A flood lamp and a tilting camera hang under the nose of a spray drone, on its front crossbar. Design what holds them.

The bar is 25 mm round and level. Two M4 bolts pass through it from front to rear, 26 mm to each side of the middle, and you fasten behind it. Both units must face forward and 30° down. The lamp's back is 80 × 44 mm, the camera's 80 × 50 mm; keep the camera lower, with 25 mm or more between them for its swing. Each has two M4 threads 52 mm apart and a lead from the centre of its back. They weigh 146 g and 145 g.

Behind you is a recess in the tank, at least 90 mm wide. Its back lies 60 mm behind the bar's rear face at the bar's height, and 100 mm behind it 130 mm lower.

The rotors shake the frame at 20 to 31 Hz, and their two blades at twice that, 40 to 62 Hz. Wet, dusty, chemical. 20,000 a year.

Loads are a few newtons, so vibration sets the thickness. The camera sits about 122 mm from the bolts. As a cantilever 76 mm wide, 5 mm of aluminium gives about 114 Hz, well above the blades' 62 Hz. At 2.5 mm it would have about 42 Hz, above the rotors' 31 Hz but within their blades' 40 to 62 Hz, and could resonate in ordinary flight. At 2 mm it would drop to 30 Hz, right on the rotors. Hard manoeuvres bring the rotors themselves nearer to 42 Hz.

A plain flat would touch the round bar only along a line and could rock there, which would lower all these figures. So two lips stand 3 mm forward, above and below the bar's middle, and the hollow between them fits the bar over 16 mm of its height. The bolts are M4 × 40 and the units' screws M4 × 10. Hard manoeuvres bring the blades nearer to 84 Hz, and the bar itself twists a little, so I'd check the bracket on a shaker, on its bar and with both units.

One angle of 30° does the aiming. A 28 mm flat lies behind the bar, and a 132 mm slope runs down and aft from it. Its end is 70 mm behind the bar's rear face, inside the recess. The lamp is centred 27 mm down the slope and the camera at 104 mm, which leaves 30 mm between them.

The section is extruded in 6061-T6, lips and all, then cut to 76 mm, drilled and anodised. Bent sheet would need a separate saddle on the bar. A 12 mm hole behind each unit passes its lead, and there is a 30 mm hole between them.

CAD program (CadQuery, mm):

```python
"""Lamp bracket. The origin lies on the bar's rear face, midway between the two bolts; y runs down and z to the rear."""

import math
import cadquery as cq

BRACKET_W, BRACKET_T, BRACKET_BEND, BRACKET_SCREW, BRACKET_LEGS = 76, 5, 30, 26, (10, 18, 132)
BAR_D, BRACKET_LIP = 25, 3  # the lips, hollowed to fit the bar, keep the bracket from rocking on it
LAMP_AT = 27
GIMBAL_AT = 104
BOTH = (1, -1)

CLEAR = {3: 3.4, 4: 4.5, 5: 5.5, 6: 6.6, 8: 9}
bend = math.radians(BRACKET_BEND)
BRACKET_SLOPE = cq.Plane(origin=(0, BRACKET_LEGS[1], 0), xDir=(1, 0, 0), normal=(0, -math.sin(bend), math.cos(bend)))
BRACKET_HOLES = [
    *[(s * BRACKET_SCREW, at, CLEAR[4]) for at in (LAMP_AT, GIMBAL_AT) for s in BOTH],
    (0, LAMP_AT, 12),
    (0, GIMBAL_AT, 12),
    (0, (LAMP_AT + GIMBAL_AT) / 2, 30),
]

(up, down, slope), t = BRACKET_LEGS, BRACKET_T
tip = (down + slope * math.cos(bend), slope * math.sin(bend))
inner = down - t * math.tan(bend / 2)
section = [
    (-up, -BRACKET_LIP),
    (up, -BRACKET_LIP),
    (up, 0),
    (down, 0),
    tip,
    (tip[0] - t * math.sin(bend), tip[1] + t * math.cos(bend)),
    (inner, t),
    (-up, t),
]
bracket = cq.Workplane("YZ").polyline(section).close().extrude(BRACKET_W / 2, both=True)
for y, z, r in [(up, 0, 1), (down, 0, 2 * t), (inner, t, t)]:
    bracket = bracket.edges("|X").edges(cq.selectors.NearestToPointSelector((0, y, z))).fillet(r)

# the bar's seat
bracket = bracket.cut(cq.Workplane("YZ").center(0, -BAR_D / 2).circle(BAR_D / 2).extrude(BRACKET_W, both=True))

bracket = bracket.cut(
    cq.Workplane("XY", origin=(0, 0, -BRACKET_LIP))
    .pushPoints([(s * BRACKET_SCREW, 0) for s in BOTH])
    .circle(CLEAR[4] / 2)
    .extrude(t + BRACKET_LIP)
)
for x, y, d in BRACKET_HOLES:
    bracket = bracket.cut(cq.Workplane(BRACKET_SLOPE).moveTo(x, y).circle(d / 2).extrude(t))

result = bracket
```
